A tendon lifts a person's right arm by pulling on a padded upper-arm cuff, 70 mm wide and 40.7 mm in outer radius. This part joins the tendon's load cell to the cuff and spreads the pull. From the arm's axis at the cuff's middle, the cell's eye (2.4 mm wire) hangs on a 4 mm cross pin, 53 mm in front and 13 mm towards the elbow. The pull rises up to 30° off the arm, is 106 N at peak, and can reach 176 N before a link parts. Straps 25 mm wide run along the cuff's outer and inner sides, and the inner side faces the ribs. A sensor case of 24 × 28 × 7 mm, held by two 2.2 mm tapping screws 18 mm apart, must ride on it without touching the bent forearm. Ten a year, next to clothing and skin.

Pulled at a point above its surface, a soft cuff would tip. A stiff saddle, 64 mm long and 4 mm thick, spreads that tilt along nearly the whole cuff. It wraps 116°, between the two side straps, and is turned 8° outward, away from the ribs.

Saddle, fork and sensor deck are one nylon print, since the curved seat and the fork would otherwise need several pieces. The fork has two 4 mm cheeks with a 6 mm gap, in which the thin eye can also rock sideways. At 176 N the pin bears on 2 × 4 × 4 mm, so 5.5 MPa. The cheeks widen towards the saddle.

The deck is flat and turned 34° outward, beside the fork and out of the forearm's way. Two rows of seven 2 mm holes let the saddle be sewn on, so no metal fastener faces the skin.

CAD program (CadQuery, mm):

```python
"""Arm anchor. A stiff saddle that spreads the tendon's tilt along the cuff, with a fork for the load cell and a deck for the sensor pod."""

import cadquery as cq

ARM_R = 36
SEAM_HOLE_D = 2
CUFF_T = 4
LINING_T = 1
CUFF_GRIP = 0.3
SADDLE_WRAP, SADDLE_TURN, SADDLE_L, SADDLE_T, SADDLE_DECK = 116, 8, 64, 4, 46  # it is turned outward, clear of the ribs
SEAM_ANGLE, SEAM_HOLES, SEAM_PITCH = 52, 7, 8  # the saddle is sewn to the cuff, so that no metal lies on the skin
FORK_Y, FORK_Z, FORK_R, FORK_W, FORK_GAP, FORK_PIN_D = 53, -13, 5.5, 14, 6, 4
POD_SIZE, POD_ANGLE, POD_SCREWS = (24, 28, 7), 34, 18  # beside the fork, out of the forearm's way
ARM_CUFF_R = ARM_R - CUFF_GRIP
SADDLE_R = ARM_CUFF_R + LINING_T + CUFF_T
ON_POD = cq.Plane(
    cq.Location((0, 0, 0), (0, 0, 1), -POD_ANGLE)
    * cq.Location((0, SADDLE_DECK, FORK_Z), (1, 0, 0), -90)
)


def wrap(radius, thickness, width, angle, middle):
    """A band round the z axis, whose middle lies at that angle from x."""
    return (
        cq.Workplane("XZ")
        .moveTo(radius + thickness / 2, 0)
        .rect(thickness, width)
        .revolve(angle, (0, 0, 0), (0, 1, 0))
        .rotate((0, 0, 0), (0, 0, 1), middle - angle / 2)
    )


saddle = wrap(SADDLE_R, SADDLE_T, SADDLE_L, SADDLE_WRAP, 90 - SADDLE_TURN)
fork = (
    cq.Workplane("YZ", origin=(0, 0, FORK_Z))
    .moveTo(ARM_R, -3 * FORK_R)
    .lineTo(SADDLE_R + 1, -3 * FORK_R)
    .lineTo(FORK_Y, -FORK_R)
    .threePointArc((FORK_Y + FORK_R, 0), (FORK_Y, FORK_R))
    .lineTo(SADDLE_R + 1, 3 * FORK_R)
    .lineTo(ARM_R, 3 * FORK_R)
    .close()
    .extrude(FORK_W / 2, both=True)
    .cut(cq.Workplane("XY").box(FORK_GAP, 4 * FORK_Y, SADDLE_L))
)
deck = cq.Workplane(ON_POD).rect(POD_SIZE[0] + 2, POD_SIZE[1]).extrude(ARM_R - SADDLE_DECK)
pin = cq.Workplane("YZ", origin=(0, FORK_Y, FORK_Z)).circle(FORK_PIN_D / 2 + 0.15).extrude(FORK_W / 2, both=True)
seam = (
    cq.Workplane("XZ")
    .rarray(SEAM_PITCH, SEAM_PITCH, 1, SEAM_HOLES)
    .circle(SEAM_HOLE_D / 2)
    .extrude(-2 * ARM_R)
)
screws = (
    cq.Workplane(ON_POD)
    .pushPoints([(side * POD_SCREWS / 2, 0) for side in (-1, 1)])
    .circle(0.9)
    .extrude(-10)
)

anchor = (
    fork.union(deck)
    .cut(cq.Workplane("XY").circle(SADDLE_R + 1).extrude(SADDLE_L, both=True))
    .union(saddle)
    .cut(pin)
)
for side in (-1, 1):
    anchor = anchor.cut(seam.rotate((0, 0, 0), (0, 0, 1), side * SEAM_ANGLE - SADDLE_TURN))

result = anchor.cut(screws)
```
